- Holds the photocell that looks forward out of a fork's tip.
- Photocell: M12 x 1 threaded barrel with one lock nut on the rear side; it needs 18 mm of barrel in front of the nut. Its axis is level, 15 mm below the fork deck's underside.
- Overhead: the 5 mm steel deck. To the sides: the fork's side plates, about 83 mm apart here, with the axis midway.
- Load: the 28 g sensor, plus shocks when a fork tip touches a pallet.
- The sensor's aim must survive those shocks and a change of sensor.
- Two per truck, 80 a year.

With a single nut on the barrel, something else has to grip the thread, so I tap the plate itself M12 x 1 and let the nut lock against it from behind. At 8 mm thick it offers eight turns, and 10 mm of barrel still stands out in front.

The plate hangs from the deck by its straight upper edge, 36 mm wide, which is welded. The hole's centre is 15 mm below that edge, so 9 mm of steel remains above the thread. The plate ends 15 mm below the axis, and its lower corners are rounded to 8 mm.

At that width it leaves more than 20 mm free on each side, enough to get a welding torch to the seam. It is cut by laser from S355 and powder coated with the fork.

The model, in build123d:

```python
"""Tip plate. The origin lies on the photocell's axis, in the rear face that takes the nut; -y is forward, and the deck's underside is at z = 15."""

import math
from build123d import *

FORK_LOWERED = 85
RAISED = 65
FORK_TOP = FORK_LOWERED + RAISED
DECK_T = 5
FORK_UNDER = FORK_TOP - DECK_T
TAB_T = 8
SENSOR_Z = 130


def rounded_corners(points, radii):
    """For each corner of a path: where its arc starts, its middle and where it ends."""
    arcs = []
    for before, corner, after, radius in zip(points, points[1:], points[2:], radii):
        back, on = (before - corner).normalized(), (after - corner).normalized()
        half = math.radians(back.get_angle(on)) / 2
        reach = radius / math.tan(half)
        arcs.append((corner + back * reach, corner + (back + on).normalized() * (radius / math.sin(half) - radius), corner + on * reach))
    return arcs


def outline(*corners):
    """A face through the corners (u, v), or (u, v, radius) where one is rounded."""
    points, radii = [Vector(*c[:2]) for c in corners], [c[2] if len(c) > 2 else 0 for c in corners]
    arcs = rounded_corners([points[-1], *points, points[0]], radii)
    edges = [Edge.make_line(a[2], b[0]) for a, b in zip(arcs, arcs[1:] + arcs[:1]) if (a[2] - b[0]).length > 1e-6]
    face = Face(Wire(edges + [Edge.make_three_point_arc(*a) for a, r in zip(arcs, radii) if r]))
    return face if face.normal_at().Z > 0 else -face


def mirrored(*half):
    """The corners of a symmetric outline from those of its right half."""
    return [*half, *((-c[0], *c[1:]) for c in reversed(half))]


drop = FORK_UNDER - SENSOR_Z
with BuildPart() as plate:
    with BuildSketch(Plane.XZ):
        add(outline(*mirrored((18, -drop, 8), (18, drop))))
        Circle(6, mode=Mode.SUBTRACT)  # M12 x 1
    extrude(amount=TAB_T)

result = plate.part
```
